Design the inner face of an insulated drawer front for a refrigerator. It closes the foam on the cold side, and the drawer's bin is screwed against it.

- A plastic frame leaves an opening 534 x 314, with a ledge 10 wide and 0.5 below the frame's face all round. The surface must be flush for wiping.
- Four M4 screws pass through, at 474 x 150 about the centre. Behind each stands a plastic spacer of 10 mm outside diameter. In front lies the bin's steel flange.
- Opening the drawer pulls with 67 N at the handle, 121 above the centre, and the screws pass it on to the bin.
- Liquid foam is poured behind it and bonds to it.
- Food contact, 2 °C, damp, spilled drinks.
- 6,000 a year.

The face meets food acids and constant damp, so I choose stainless 304. Nothing magnetic has to hold here. It is a flat laser-cut sheet, 0.5 mm thick, which fills the ledge flush. It needs no folds, as the foam behind keeps it flat and stiff.

At 533 x 313 it has 0.5 mm of play to the frame on each side and still rests on 9.5 mm of ledge. The ledge lies on the foam's side, so the rising foam would push a loose sheet off it and creep round the edge. The sheet is therefore glued to the ledge all round, with the glue filling the gap at its edge, and the foaming fixture holds it down until the foam has set.

The four holes are 5 mm, which lets the M4 screws find their spacers when the frame sits slightly off. The handle sits above all four screws, so the upper two carry the pull: 67 x (121 + 75) / 150 = 88 N, or 44 N each, which is still little for an M4. The sheet does not bend under it, because it is clamped between the bin's flange and the spacer, which still overlaps the hole by 2.5 mm all round.

The model, in OpenSCAD:

```openscad
// Door plate. The origin is the middle of the drawer front's outer face; the plate's cold face, flush with the frame's, lies at Y = 47.

$fn = 96;

FRONT_H = 374;
PANEL_D = 19;
DOOR_D = 28;
DOOR_Y = PANEL_D + DOOR_D;
SKIN = 0.5;
DOOR_W = 594;
DOOR_FIXINGS = [474, 150, 2, 2];  // close to the bin's sides, where its flanges are stiff, and well within their ends
FRAME_W = 30;

// Centred grid: x pitch, y pitch, columns, rows
module grid(g) {
    for (i = [0 : g[2] - 1], j = [0 : g[3] - 1])
        translate([(i - (g[2] - 1) / 2) * g[0], (j - (g[3] - 1) / 2) * g[1]])
            children();
}

module plate() {
    translate([0, DOOR_Y, 0])
        rotate([90, 0, 0])
            linear_extrude(SKIN)
                difference() {
                    square([DOOR_W - 2 * FRAME_W - 1, FRONT_H - 2 * FRAME_W - 1], center = true);
                    grid(DOOR_FIXINGS)
                        circle(d = 5);
                }
}

plate();
```
